This small part stops a drone's plug-in arm from rolling in its socket. It sits in the socket's wall, which is 1.2 mm thick between a 43 mm bore and a 45.4 mm outside. The wall has a radial 2.1 mm hole, countersunk at 90 degrees to 3.2 mm on the outside. A plastic shell is glued over that outside, so nothing may stand proud. Inward, the part enters a slot 3.1 mm wide in the arm's sleeve, which is 42.92 mm across with a 0.8 mm wall. Socket and sleeve are anodised aluminium 6061-T6. A 36 mm circle in the middle stays free for wires. Handling can roll the arm with 3 N m. It gets wet. We need 1,200 a year.

At the sleeve's wall, 21 mm from the axis, 3 N m becomes 142 N. That goes through a 3 mm round head into the slot's flank. The flank is straight, so the head touches it along a line, and the softer metal yields there until the contact is wide enough. That is the head: soft 304 yields at 205 MPa, the aluminium at 276 MPa. It takes 142 / (0.8 x 205) = 0.87 mm at most, a flat 0.87² / (8 x 1.5) = 0.06 mm deep on the head. Key and sleeve stand that. The head has 0.1 mm of play in the slot and stands about 2.8 mm into the bore, past the sleeve's wall but outside the wires' circle.

The shank is 2 mm and sees 142 / 3.14 = 45 MPa in shear. It bends as well: from the middle of the sleeve's wall to the middle of the socket's is 1.04 mm, so 142 x 1.04 / 0.785 = 188 MPa at most, under the 205 MPa at which soft 304 yields. Its shoulder seats against the bore, so the key can't be pushed outward. The outer end is riveted into the countersink and finishes flush at 3.2 mm, so it can't fall inward either.

I turn it from 304 stainless bar: it doesn't rust, and it is soft enough to rivet. The whole key is 4 mm long as set. The program draws it so, but it can't be turned so, for the 3.2 mm end wouldn't pass the hole. I turn the shank straight, 2 mm thick and about 1.75 mm long, which makes the key 4.5 mm long; the extra 0.5 mm fills the countersink.

The part in FreeCAD (millimetres):

```python
"""Key. A shouldered pin, as riveted into the socket's wall over a horn in the bore."""

import math

import FreeCAD as App
import Part
from FreeCAD import Vector

RAW_GLUE = 0.2  # bond line between the plastic shell and the socket; the adhesive is elastic (structural polyurethane)
WALL = 1.1  # of the vacuum-formed plastic shell
SHOULDER_D = 48  # outside of the plastic shell over the socket, not the key's shoulder
PILOT_D = 43
KEY_D = 3
KEY_L = 4
KEY_SHANK, KEY_SINK = 2, 3.2  # the key's shoulder seats in the bore, and its shank is riveted flush outside
SOCKET_SLEEVE_D = SHOULDER_D - 2 * (WALL + RAW_GLUE)
KEY_GRIP = (SOCKET_SLEEVE_D - math.sqrt(PILOT_D**2 - KEY_D**2)) / 2
KEY_HEAD = [(KEY_SHANK, -KEY_GRIP), (KEY_D, -KEY_GRIP), (KEY_D, -KEY_L), (0, -KEY_L)]
profile = [(0, 0), (KEY_SINK, 0), (KEY_SHANK, (KEY_SHANK - KEY_SINK) / 2), *KEY_HEAD]

points = [Vector(d / 2, 0, z) for d, z in profile]
face = Part.Face(Part.makePolygon(points + points[:1]))
ring = face.revolve(Vector(0, 0, 0), Vector(0, 0, 1), 360)

result = ring
Part.show(result)
```
